A pipe cutter is carried shut, and this catch keeps its two handles together. It turns on a 3 mm rivet across the lever's tail.

Datum: the rivet's axis and the middle plane.
- The lever is a channel, 16 mm wide inside. The catch folds away into it.
- A coil spring on the rivet, 5.4 mm across, presses it toward one wall with about 31 N. The spring needs 6 mm of length, next to the other wall.
- With the handles hooked together, a round bead 3.4 mm across stands 29.2 mm from the rivet, at the end of a ledge in the other handle. Squeezed on to their stop, the handles bring it to 27.9 mm. The slot round it is 6.5 mm high.
- The handles pull apart with about 5 N.
- It must stay where it is put, folded or hooked, and be worked with a gloved thumb.
- Rain and grit; 50,000 a year.

The load is only 5 N, and the shape combines a hook, a hub and a thumb end. That is a moulding, in PA6-GF30, which does not rust and needs no finish.

The arm is 4 mm thick and lies in the middle plane, with 1.25 mm of room on each side in the slot. It parts in that plane, with 1° of draft each way.

The hub is 7 mm across and reaches 8 mm from the middle plane to one wall of the lever. On the other side the arm ends at 2 mm, which leaves the spring its 6 mm. The spring presses the hub's end on the wall, and that friction holds the catch in any position.

The hook's inner face lies 31.2 mm from the rivet, just past the bead, whose far side is at 30.9 mm. A barb reaches back to 30.1 mm, so the handles must be squeezed a little before it comes free. The bore is 3.1 mm, for easy turning.

The part in FreeCAD (millimetres):

```python
"""Latch."""

from math import radians, sin, tan
import FreeCAD as App
import Part
from FreeCAD import Vector

SHEET = 1.5
LEVER_W = 19
RIVET_HOLE = 3.1
LATCH_T = 4
HUB_D = 7
LATCH_DRAFT = 1
BARB = [(31.2, 0.5, 0.8), (31.2, -2.7, 0.8), (30.1, -3.2, 0.4), (30.1, -4.2, 0.5), (31.2, -5.3, 0.8)]
LATCH = [(-5, -4.5, 3.5), (6, -4.5, 3), (12, 0.5, 6), *BARB, (34, -5, 1.5), (37.5, 2.5, 2), (26, 7, 8), (15, 5, 15), (3, 9, 2.5), (-5, 3, 3)]


def outline(corners, z=0, inset=0):
    """A closed polyline with its own radius (x, y, radius) at each corner.

    The corners run counterclockwise; the wire lies at z, moved inward by inset.
    """
    points = [Vector(x, y, z) for x, y, _ in corners]
    arcs = []
    for i, (_, _, r) in enumerate(corners):
        p = points[i]
        u = (points[i - 1] - p).normalize()
        v = (points[(i + 1) % len(points)] - p).normalize()
        half = u.getAngle(v) / 2
        bisector = (u + v).normalize()
        center = p + bisector * (r / sin(half))
        start, end = p + u * (r / tan(half)), p + v * (r / tan(half))
        middle = p + bisector * (r / sin(half) - r)
        # an inset shrinks the outer corners and widens the inner ones
        k = inset / r if v.cross(u).z > 0 else -inset / r
        arcs.append([q + (center - q) * k for q in (start, middle, end)])
    edges = []
    for i, (start, middle, end) in enumerate(arcs):
        edges.append(Part.Arc(start, middle, end).toShape())
        edges.append(Part.LineSegment(end, arcs[(i + 1) % len(arcs)][0]).toShape())
    return Part.Wire(edges)


def cone(at, d, z0, z1, draft):
    """A boss that is d across at z0 and widens toward z1."""
    h = z1 - z0
    return Part.makeCone(d / 2, d / 2 + h * tan(radians(draft)), h, Vector(*at, z0))


h = LATCH_T / 2
upper = Part.makeLoft([outline(LATCH), outline(LATCH, h, h * tan(radians(LATCH_DRAFT)))], True, True)
lower = upper.mirror(Vector(0, 0, 0), Vector(0, 0, 1))
hub = cone((0, 0), HUB_D, SHEET - LEVER_W / 2, 0, LATCH_DRAFT)
body = upper.multiFuse([lower, hub])

hole_up = Part.makeCylinder(RIVET_HOLE / 2, LEVER_W / 2)
hole_down = Part.makeCylinder(RIVET_HOLE / 2, LEVER_W / 2, Vector(0, 0, -LEVER_W / 2))
result = body.cut([hole_up, hole_down])
Part.show(result)
```
